Design the fixed axle for a robot wheel with a built-in motor. Positions run along the axis from the tyre's middle, outward positive.

- Upright: outer face at −58.3, 24 mm thick; a slot 17 wide and 5 deep, then a 14 mm hole. Washer and nut behind need 20 mm.
- Bearings, 20 mm bore: −41 to −32 and 10 to 19. A 0.8 mm wave spring sits outboard of the inboard one.
- Seal lip on 20 mm: −50 to −43.
- Stator, 22 mm bore: −16 to −1, with a 6 × 6 × 14 key. A brake disc turns on the same diameter up to 9.5.
- Encoder, 14 across and 3 thick, flush in the tip at 19.
- A 6.5 mm cable passes from the inboard end into the motor between −31 and −16.

Load at the tyre's middle: 375 N up and 375 N back. Motor torque peaks at 25 N m. Wet, salted paving; 160 a year.

A seal lip runs on this axle in salt water, so I take duplex stainless 1.4462 bar and turn it from both ends. Stainless 420, tempered to 800 MPa, is the cheaper bar, but it pits in salt water, and a pitted track wears the lip and lets water into the motor. The duplex bar's yield of 450 MPa covers the 270 MPa below. Duplex is soft, though, at about 25 HRC; a seal lip wants at least 45, or road grit under it wears a groove. Turning also leaves a fine spiral that can pump water under the lip. So the track from −50 to −43 is turned 0.1 mm under size, hard-chromed and plunge-ground back to the 19.985 mm of the bearing's seat, so that the inboard bearing still slides over it. That leaves 0.05 mm of chrome, at over 60 HRC.

The diameters step so that everything slides on: 20 mm for the bearings, a 25 mm collar from −31.2 to −16, 22 mm for the stator, and 20 again at the tip. The collar stops the stator on one face and the wave spring on the other. Only the seal needs help: the flats end at −55.3 in a square step 1.5 mm high, which can cut its lip, so a thin fitting sleeve goes inside the lip and is drawn off inboard afterwards.

The cable comes in through a 9 mm bore. From −44 outward the bore is 12 mm, room for the cable to turn out through slots 9 mm wide in the collar. The 3.5 mm keyway leaves 1.5 mm of wall over that bore.

Flats at 16.94 mm carry the torque into the upright, and an M14 × 1.5 thread takes the nut. The hollow thread is the weakest section. If it took the whole kerb moment, 530 N × 63 mm over 124 mm³ gives about 270 MPa.

The model, in CadQuery:

```python
"""Axle. Fixed hollow axle: the motor's cable runs through it, and its tip holds the encoder."""

import math
import cadquery as cq

TRACK = 560
PIVOT_X = 108
ARM_L = 104
DROOP = 12
KNUCKLE_T = 24
DRUM_OPEN = -32
DRUM_FLOOR = 10
HUB_BEARING = (20, 37, 9)
WAVE_SPRING = 0.8
AXLE_D = 20
AXLE_BORE = 9
AXLE_COLLAR = 25
AXLE_SEAT = 22
AXLE_THREAD = 14
AXLE_FLATS = 17
AXLE_CHAMBER = 12
CHAMBER_END = -44
STATOR_AT = -16
FLAT_DEPTH = 5
FLAT_L = 8
WIRE_SLOT = (-30.2, -17)
WIRE_SLOT_W = 9
ENCODER_D, ENCODER_T = 14, 3
KEY, KEY_AT, KEY_DEPTH = (6, 14, 6), -8.5, 3.5  # DIN 6885 A 6 x 6 x 14
SIDES = (-1, 1)

KNUCKLE_FACE = round(PIVOT_X + ARM_L * math.cos(math.radians(DROOP)) + KNUCKLE_T / 2 - TRACK / 2, 2)
AXLE_SHOULDER, AXLE_NUT = KNUCKLE_FACE - FLAT_DEPTH, KNUCKLE_FACE - KNUCKLE_T
AXLE_END, AXLE_TIP = AXLE_NUT - 21, DRUM_FLOOR + HUB_BEARING[2]
CHAMBER_POINT = CHAMBER_END - AXLE_CHAMBER / 2 * math.tan(math.radians(20))


def spin(points):
    """Revolves points (radius, z) about z."""
    return cq.Workplane("XZ").polyline(points).close().revolve(360, (0, 0, 0), (0, 1, 0))


def axle_profile():
    """Radius and place along the axle, from the threaded end to the tip. The standing inner rings slide on their g6 seats."""
    thread, seat, stator, collar = (AXLE_THREAD - 0.03) / 2, (AXLE_D - 0.015) / 2, (AXLE_SEAT - 0.03) / 2, DRUM_OPEN + WAVE_SPRING
    return [(thread - 1, AXLE_END), (thread, AXLE_END + 1), (thread, AXLE_SHOULDER), (seat - 0.5, AXLE_SHOULDER), (seat, AXLE_SHOULDER + 1),
            (seat, collar), (AXLE_COLLAR / 2, collar), (AXLE_COLLAR / 2, STATOR_AT),
            (stator, STATOR_AT), (stator, DRUM_FLOOR - 1), (stator - 0.3, DRUM_FLOOR), (seat, DRUM_FLOOR), (seat, AXLE_TIP - 1), (seat - 0.5, AXLE_TIP)]


key = (
    cq.Workplane("XZ", origin=(0, AXLE_SEAT / 2 - KEY_DEPTH, KEY_AT))
    .slot2D(KEY[1], KEY[0], 90)
    .extrude(-AXLE_COLLAR)
)
wire_slot = (
    cq.Workplane("XZ", origin=(0, 0, sum(WIRE_SLOT) / 2))
    .slot2D(WIRE_SLOT[1] - WIRE_SLOT[0], WIRE_SLOT_W, 90)
    .extrude(AXLE_COLLAR, both=True)
)

# Duplex 1.4462 bar; the seal's track, from -50 to -43, is hard-chromed and ground to the size modelled here
axle = spin([(AXLE_BORE / 2, AXLE_END), *axle_profile(), (AXLE_BORE / 2, AXLE_TIP)])
axle = axle.cut(spin([(0, CHAMBER_POINT), (AXLE_CHAMBER / 2, CHAMBER_END), (AXLE_CHAMBER / 2, AXLE_TIP), (0, AXLE_TIP)]))
axle = axle.cut(cq.Workplane("XY", origin=(0, 0, AXLE_TIP)).circle(ENCODER_D / 2).extrude(-ENCODER_T))
for side in SIDES:
    inner = (AXLE_FLATS - 0.06) / 2
    flat = (
        cq.Workplane("XY", origin=(0, side * (inner + AXLE_D) / 2, AXLE_SHOULDER))
        .rect(2 * AXLE_D, AXLE_D - inner)
        .extrude(FLAT_L)
    )
    axle = axle.cut(flat)
axle = axle.cut(wire_slot).cut(key)

result = axle
```
